Please design the arm that stops a breaker's camshaft once its closing springs are charged. It turns with the shaft and carries a roller, which comes to rest on a fixed prop until someone presses the close button.

All positions are from the shaft's axis. The shaft is a 22 mm hexagon, and 8 mm of its length is left for the arm, between a spacer and a collar. The roller's axis is 36 mm out, in line with a corner of the hexagon. The roller runs on an 8.03 mm pin beside the arm, and the prop's push is centred 9.7 mm from the arm's face.

The springs press with 1,260 N at a lever of 3.5 mm: 4.4 N m, or 122 N at the roller. An indicator lever, 14 mm wide, rests on the arm's outer end, and its centreline should then lie 17 mm from the roller's axis. One per breaker, 1,000 a year.

With only 122 N at the roller, the arm is sized by what it has to hold. It is a flat plate, 8 mm thick, which fills the length left on the hexagon. That also gives the roller's pin a seat as long as its diameter, which it needs because the load hangs 9.7 mm out to one side.

The hub has a 19 mm radius and leaves 6 mm of metal outside the hexagon's corners. The outer end has a 10 mm radius: 6 mm of metal round the pin, and the right height for the indicator, since 10 + 7 = 17 mm. Straight tangents join the two ends.

A laser cuts this outline without tooling, which suits 1,000 a year. The hexagon is then broached to 22.08 mm, so it slides onto the shaft and needs no key. The pin's hole is reamed to 8 mm for a press fit of 0.03 mm. C45 is strong enough as supplied, because the roller takes the wear.

The part in FreeCAD (millimetres):

```python
"""Prop arm."""

import math
import FreeCAD as App
import Part
from FreeCAD import Vector

RUN = 0.08
CAM_HEX = 22
RATCHET_T = 8
PROP_R = 36


def polar(centre, radius, angle):
    """A point in the YZ plane, its angle counted from +y towards +z."""
    return centre + Vector(0, radius * math.cos(math.radians(angle)), radius * math.sin(math.radians(angle)))


O = Vector(0, 0, 0)
X = Vector(1, 0, 0)


def lever(a, radius_a, b, radius_b):
    """Two round ends and their tangents."""
    flare = math.degrees(math.acos((radius_a - radius_b) / a.distanceToPoint(b)))
    tail = [polar(a, radius_a, t) for t in (flare, 180, -flare)]
    tip = [polar(b, radius_b, t) for t in (-flare, 0, flare)]
    return Part.Face(Part.Wire([
        Part.Arc(*tail).toShape(),
        Part.LineSegment(tail[2], tip[0]).toShape(),
        Part.Arc(*tip).toShape(),
        Part.LineSegment(tip[2], tail[0]).toShape(),
    ]))


def cam_hexagon():
    corner_radius = (CAM_HEX + RUN) / 2 / math.cos(math.pi / 6)
    corners = [polar(O, corner_radius, 60 * k) for k in range(6)]
    return Part.Face(Part.makePolygon(corners + corners[:1]))


prop = Vector(0, PROP_R, 0)

arm = lever(O, 19, prop, 10).extrude(X * RATCHET_T)
cam_hole = cam_hexagon().extrude(X * RATCHET_T)
prop_hole = Part.makeCylinder(8 / 2, RATCHET_T, prop, X)

result = arm.cut(cam_hole).cut(prop_hole)
Part.show(result)
```
